Design the beam that joins a robot's left drive wheel to its rear caster, so that both share the load. Origin on the wheel axle, x rearward, y up.

- Wheel reducer: 64 mm pilot at the origin, four M6 on a 77 mm circle.
- Pivot sleeve: 32 mm spigot at (210, 0), welded in parallel to the axle.
- Caster shelf: 12 mm plate from y = 30 to 42, welded to the inner face from x = 335 rearward. A sensor housing starts at x = 414. The caster's wheels swivel beneath the beam, as high as y = 5.
- Spring: its cup, with a 10 mm spigot, sits at (-75, 12).
- Rubber buffers, 20 mm across: one facing up at (-90, -29), one facing down at (0, 74). They must stop the beam at 2.3 degrees either way.

Wheel load 3.3 kN, 40 mm outboard of the beam's middle; caster load 3.0 kN, 55 mm inboard, as far back as x = 430, or up to 83 mm inboard as the caster swivels. 50 a year.

The loads push up and down, so the beam is a single 20 mm S355 plate. A laser cuts the outline. The reducer's and sleeve's seats are then bored in one set-up. Welding can still pull the sleeve askew, so its own bore is finished after that, parallel to the reducer's seat.

Bending peaks at the pivot: 3.3 kN x 210 mm = 693 N m. The beam is 58 mm high there, less the 32 mm bore, and sees 74 MPa. Round the axle it deepens, from 45 below to 65 above, to hold the 64 mm bore and its four threads.

The tail steps up to lie between y = 12 and 48, so the shelf meets solid plate with room for a weld above and below, and the caster's wheels pass 7 mm beneath. Its 36 mm height sees 66 MPa in bending and, with the caster swivelled inboard, 72 in twist (3.0 kN x 83 mm = 249 N m). It ends at x = 410, short of the sensor.

The nose's underside, at y = -16.5, and the crown, at 65.1, are set so that each meets its buffer at 2.3 degrees.

The part in build123d (millimetres):

```python
"""Left rocker."""

import math
from build123d import *

UP = (0, 0, 1)
DOWN = (0, 0, -1)
FRONT = (0, -1, 0)
STANDING = (Align.CENTER, Align.CENTER, Align.MIN)
LEAD_IN = 0.5
SKIRT_Z = 25
WHEEL_D = 140
AXLE_Z = WHEEL_D / 2
PLATE_T = 6
FLOOR_Z = SKIRT_Z + PLATE_T
SHELF_CORNER = 740
ROCKER_X, ROCKER_T, PIVOT_Y, DROOP, BUMP = 320, 20, 210, 2.3, 2.3
ROCKER_OUT = ROCKER_X + ROCKER_T / 2
SLEEVE_SEAT = 32
BRIDGE_Z = 154
BUFFER_D = 20
BUFFER_H = 10
BUFFER_Y = -90
SPRING_Y = -75
SPRING_SEAT_Z = 82
CUP_HOLE = 10
CROWN = (BRIDGE_Z - BUFFER_H - AXLE_Z) * math.cos(math.radians(BUMP)) - (PIVOT_Y + BUFFER_D / 2) * math.sin(math.radians(BUMP))  # meets the upper buffer
CHIN = (AXLE_Z - FLOOR_Z - BUFFER_H) * math.cos(math.radians(DROOP)) - (PIVOT_Y - BUFFER_Y + BUFFER_D / 2) * math.sin(math.radians(DROOP))  # meets the lower one
BELLY, BEAM_H, KNEE_Y, TAIL_START, TAIL_END, TAIL_TOP, TAIL_H = 45, 58, 275, 335, SHELF_CORNER - ROCKER_OUT, 48, 36
WHEEL_REDUCER = dict(d=60, length=48, adapter=22, flange=88, flange_t=8, square=False, pcd=77, m=6, clock=0, pilot=64, nose=61, collar=36, carrier=45)


def circle_of(d, count, start=45):
    """Points on a bolt circle."""
    return [(d / 2 * math.cos(math.radians(start + k * 360 / count)), d / 2 * math.sin(math.radians(start + k * 360 / count))) for k in range(count)]


def level(points, z=0):
    return [(x, y, z) for x, y in points]


def drill(spots, way, d, depth):
    with Locations(*[Plane(p, z_dir=way) for p in spots]):
        Cylinder(d / 2, depth, align=STANDING, mode=Mode.SUBTRACT)


def countersink(spots, way, d, depth=LEAD_IN):
    """A 90 degree cone at the mouth of holes of diameter d."""
    with Locations(*[Plane(p, z_dir=way) for p in spots]):
        Cone(d / 2 + depth, d / 2, depth, align=STANDING, mode=Mode.SUBTRACT)


def rounded(points, radius=0):
    """A polygon; a third number at a corner is its own radius."""
    with BuildSketch() as shape:
        with BuildLine():
            Polyline([p[:2] for p in points], close=True)
        make_face()
        for x, y, *own in points:
            if r := own[0] if own else radius:
                fillet(shape.vertices().sort_by_distance((x, y, 0))[0], r)
    return shape.sketch


ROCKER_OUTLINE = [(BUFFER_Y - 13, -CHIN, 3), (-62, -CHIN, 10), (-30, -BELLY, 20), (30, -BELLY, 20), (62, -BEAM_H / 2, 30), (KNEE_Y + 10, -BEAM_H / 2, 30), (TAIL_START + 5, TAIL_TOP - TAIL_H, 20),
                  (TAIL_END, TAIL_TOP - TAIL_H, 3), (TAIL_END, TAIL_TOP, 5), (TAIL_START - 25, TAIL_TOP, 30), (KNEE_Y, BEAM_H / 2, 30), (70, BEAM_H / 2, 30), (22, CROWN, 8), (-22, CROWN, 8),
                  (-55, SPRING_SEAT_Z - AXLE_Z, 6), (BUFFER_Y - 13, SPRING_SEAT_Z - AXLE_Z, 3)]


def make_right_rocker():
    """A beam about the axle, x to the rear and y up; its outer face looks along +z."""
    face = ROCKER_T / 2
    with BuildPart() as beam:
        extrude(rounded(ROCKER_OUTLINE), amount=ROCKER_T / 2, both=True)
        for x, d in ((0, WHEEL_REDUCER["pilot"]), (PIVOT_Y, SLEEVE_SEAT)):
            drill([(x, 0, face)], DOWN, d, ROCKER_T)
            countersink([(x, 0, face)], DOWN, d)
            countersink([(x, 0, -face)], UP, d)
        drill(level(circle_of(WHEEL_REDUCER["pcd"], 4, 0), face), DOWN, WHEEL_REDUCER["m"], ROCKER_T)
        drill([(SPRING_Y, SPRING_SEAT_Z - AXLE_Z, 0)], FRONT, CUP_HOLE, SPRING_SEAT_Z - AXLE_Z + CHIN)
    return beam.part


with BuildPart() as beam:
    add(mirror(make_right_rocker(), Plane.XY, mode=Mode.PRIVATE))

result = beam.part
```
